Four identical rails on a scissor lift's base plate guide the rollers at its sliding feet. From the point on the plate below a roller with the lift down: the roller, 12 mm across and 8 mm long in the inner rails or 6 mm in the outer ones, runs 45 mm above the plate and travels 160 mm; separate stops end the travel there. The inner rails stand in a 9.5 mm gap between crosshead and links, and 173 mm along, the lowest link passes 60 mm above the plate. A roller presses down with up to 270 N when somebody leans on the lowered platform. The plate is 8 mm thick and can be drilled anywhere under the rail; twelve rails are needed a year, for dry indoor use.

The load is small, but all four slots must line up. I mill the rail from 8 mm flat bar of 6061-T6: it matches the longer roller and fits the 9.5 mm gap.

The slot is 12.2 mm wide and 163 mm between its end centres, so the roller stays 1.5 mm off either end and the separate stops do their work. The rail is 188 mm long and 54 mm high, which leaves 6 mm under the lowest link. Only 2.9 mm remains above the slot, because the roller presses on its lower side.

A 112 × 20 mm window lies below, with 12.9 mm of metal between it and the slot. As a beam that strip carries 270 N × 112 / 8 = 3.8 N m, or 17 MPa.

Two M4 threads from below hold the rail, and two 5 mm dowels place it. Their holes are reamed through the base plate with the rail screwed on, so it returns to the same line.

CAD program (OpenSCAD, mm):

```openscad
// Slide rail. Origin under the roller, with the lift down.

$fn = 96;

PITCH = 0.7;  // M4, ISO coarse
DOWEL_D = 5;
DOWEL_L = 20;
CHASSIS_T = 2;
FLOOR_Z = 143;  // underside
FLOOR_TOP = FLOOR_Z + CHASSIS_T;
PLATE_T = 8;  // all aluminium plate
LINK_L = 300;
LINK_ANGLE = 12;
SPAN = LINK_L * cos(LINK_ANGLE);
FIXED_X = 506;
PIVOT_Z = 198;
SLIDER_X = FIXED_X - SPAN;
TRAVEL = 160;
SLOT_W = 12.2;
BASE_Z = FLOOR_TOP + PLATE_T;
RAIL_X0 = 198;
RAIL_X1 = 386;
RAIL_H = 54;
RAIL_R = 2;  // top corners
SLOT_SPARE = 1.5;  // the rollers stay so far off the slots' ends
RAIL_WINDOW = [112, 20];
RAIL_WINDOW_Z = 16;
RAIL_SCREW_XS = [225, 360];
RAIL_DOWEL_XS = [210, 375];
eps = 0.01;

// A slot along x, by the distance between its end centres.
module slot(length, width) {
    hull()
        for (x = [-length / 2, length / 2])
            translate([x, 0]) circle(d = width);
}

// A hole up from z = 0, with its lead-in.
module hole(d, depth, lead = 0) {
    translate([0, 0, -eps]) cylinder(d = d, h = depth + eps);
    if (lead > 0)
        translate([0, 0, -eps])
            cylinder(r1 = d / 2 + lead + eps, r2 = d / 2, h = lead + eps);
}

// A blind thread; its tap drill goes three pitches deeper.
module tapped(d, depth) {
    hole(d, depth);
    hole(d - PITCH, depth + 3 * PITCH);
}

// In a piece that stands on the lift base.
module dowel_hole() {
    hole(DOWEL_D, DOWEL_L - PLATE_T + 3, 0.3);
}

module outline() {
    difference() {
        hull() {
            translate([RAIL_X0 - SLIDER_X, 0])
                square([RAIL_X1 - RAIL_X0, RAIL_H - RAIL_R]);
            for (x = [RAIL_X0 + RAIL_R, RAIL_X1 - RAIL_R])
                translate([x - SLIDER_X, RAIL_H - RAIL_R]) circle(RAIL_R);
        }
        translate([TRAVEL / 2, PIVOT_Z - BASE_Z])
            slot(TRAVEL + 2 * SLOT_SPARE, SLOT_W);
        translate([(RAIL_SCREW_XS[0] + RAIL_SCREW_XS[1]) / 2 - SLIDER_X, RAIL_WINDOW_Z])
            slot(RAIL_WINDOW[0] - RAIL_WINDOW[1], RAIL_WINDOW[1]);
    }
}

module rail() {
    difference() {
        rotate([90, 0, 0])
            linear_extrude(height = PLATE_T, center = true) outline();
        for (x = RAIL_SCREW_XS)
            translate([x - SLIDER_X, 0, 0]) tapped(4, 10);
        for (x = RAIL_DOWEL_XS)
            translate([x - SLIDER_X, 0, 0]) dowel_hole();
    }
}

rail();
```
